A pair of screw bearings must be clamped in its housing with no play left, under a thrust of up to 1,080 N toward the part. All positions are from the screw axis and the housing's outer face.

- The housing bore is 28 mm. The outer ring lies 2 mm below the face and is 17.7 mm wide inside.
- Four M4 threads in the face at ±16.5 mm across and ±13 mm up and down.
- A lock nut, 18 mm across flats and 20.8 mm across corners, turns with the screw from the face to 6 mm outside it.
- A pulley begins 11 mm outside the face; screw heads must stay behind it.
- Below the axis, a motor plate can come as near as 19 mm.
- Indoor machine, two in each, 600 a year.

The clamp force has to land on the bearing's outer ring and not on the housing. The pilot is 2.3 mm long for a 2 mm recess, so the plate stops 0.3 mm short of the face and the screws pull on the ring.

The central hole is 23 mm. It clears the turning lock nut by 1.1 mm all round and leaves a band 2.5 mm wide on the outer ring.

The plate is 43 x 37 x 5 mm. Its lower edge is 18.5 mm from the axis, inside the 19 mm limit. With the gap and a 4 mm screw head it stands 9.3 mm out, short of the pulley. Four screws share the thrust at 270 N each.

It is milled from 6061 with pilot, outline and holes in one set-up, so the holes meet the threads while the 27.95 mm pilot centres the cap.

CAD program (CadQuery, mm):

```python
"""Bearing cap. z runs outward along the screw axis, with the housing's outer face at z = 21; y points down, toward the motor plate."""

import cadquery as cq

CLEARANCE = {3: 3.4, 4: 4.5, 5: 5.5, 6: 6.6}
CAP_PILOT = 2
CAP_GAP = 0.3

bearing = (12, 28, 8)
shoulder = 3
shoulder_bore = 23
half_x, half_y, thick = 21.5, 18.5, 5
cap_holes = (16.5, 13)
plate_screw = 4

pair_end = shoulder + 2 * bearing[2]
block_length = pair_end + CAP_PILOT
cap_top = block_length + CAP_GAP + thick

plate = (
    cq.Workplane("XY", origin=(0, 0, cap_top - thick))
    .rect(2 * half_x, 2 * half_y)
    .extrude(thick)
    .edges("|Z")
    .fillet(3)
)
pilot = (
    cq.Workplane("XY", origin=(0, 0, pair_end))
    .circle((bearing[1] - 0.05) / 2)
    .extrude(cap_top - pair_end)
)
bore = (
    cq.Workplane("XY", origin=(0, 0, pair_end))
    .circle(shoulder_bore / 2)
    .extrude(cap_top - pair_end)
)
screw_holes = (
    cq.Workplane("XY", origin=(0, 0, cap_top - thick))
    .rarray(2 * cap_holes[0], 2 * cap_holes[1], 2, 2)
    .circle(CLEARANCE[plate_screw] / 2)
    .extrude(thick)
)

result = plate.union(pilot).cut(bore).cut(screw_holes)
```
